One end of a 3-tonne hoist's load chain hangs on this pin in the top yoke, with 14.7 kN on it at the rated load and 23.5 kN at 160%. The yoke is 36 mm wide there and has a 9 mm cross hole; in its middle an 8.5 mm slot holds the end link, of 7.1 mm wire, which swings on the pin as the load comes on. The pin has to come out with hand tools when the chain is renewed, yet must never work loose by itself in years of damp and dusty use, and production is 3,000 hoists a year.

The link hangs between two supports, so the pin is cut in double shear. At 23.5 kN its 8.8 mm shank sees 23,500 / (2 x 60.8) = 193 MPa of shear. That alone equals about 335 MPa in tension, beyond the yield of mild steel, and bending comes on top. With the pull at mid-slot and the supports at its walls, the moment is 23,500 x 8.5 / 4 = 49,900 N mm, or about 750 MPa in the shank. So the pin is 42CrMo4, quenched and tempered to a yield of at least 900 MPa; left soft, it would bend. The slot's walls stand only 0.7 mm from the wire on each side, which keeps the bending lever short.

The shank fits the 9 mm hole with 0.2 mm of play, so it can be pushed out by hand. A plain head, 16 mm across and 4 mm high, stops it on one side. On the other, an M8 thread takes a castle nut, and a split pin through a 2 mm cross hole locks it. A swinging link can't then unscrew the nut.

The thread begins 3 mm inside the yoke. The nut therefore seats on the yoke before it runs out of thread, and the full shank still carries the load beside the link.

Head and steps are cold-formed from annealed wire, the thread is rolled, and the cross hole is drilled. Then the pin is quenched and tempered.

The model, in FreeCAD:

```python
"""Chain pin. Its head is plain; a castle nut and a split pin keep it in."""

import FreeCAD as App
import Part
from FreeCAD import Vector

PLAY = 0.2
CASTLE_SLOT, SPLIT_PIN_D = 8, 2
CHAIN_PIN_D = 9
CHAIN_BOSS_H = 18


def turned(*points):
    """A half section of (radius, z) points, revolved about Z."""
    corners = [Vector(r, 0, z) for r, z in points]
    section = Part.Face(Part.makePolygon(corners + corners[:1]))
    return section.revolve(Vector(0, 0, 0), Vector(0, 0, 1), 360)


def stepped(start, steps, ends=0.5):
    """Half section of a shaft with chamfered ends; each step is (diameter, z of its end)."""
    points, z = [], start
    for d, end in steps:
        points, z = points + [(d / 2, z), (d / 2, end)], end
    first, last = points[0][0], points[-1][0]
    return [(0, start), (first - ends, start), (first, start + ends), *points[1:-1], (last, z - ends), (last - ends, z), (0, z)]


PIN_SHANK, PIN_HEAD_H = CHAIN_PIN_D - PLAY, 4
CHAIN_PIN = -CHAIN_BOSS_H - 12, [(8, -CHAIN_BOSS_H + 3), (PIN_SHANK, CHAIN_BOSS_H), (16, CHAIN_BOSS_H + PIN_HEAD_H)]
CHAIN_PIN_HOLE_AT = -CHAIN_BOSS_H - CASTLE_SLOT

pin = turned(*stepped(*CHAIN_PIN, ends=1))
hole = Part.makeCylinder(SPLIT_PIN_D / 2, 2 * CHAIN_PIN_D, Vector(-CHAIN_PIN_D, 0, CHAIN_PIN_HOLE_AT), Vector(1, 0, 0))

result = pin.cut(hole)
Part.show(result)
```
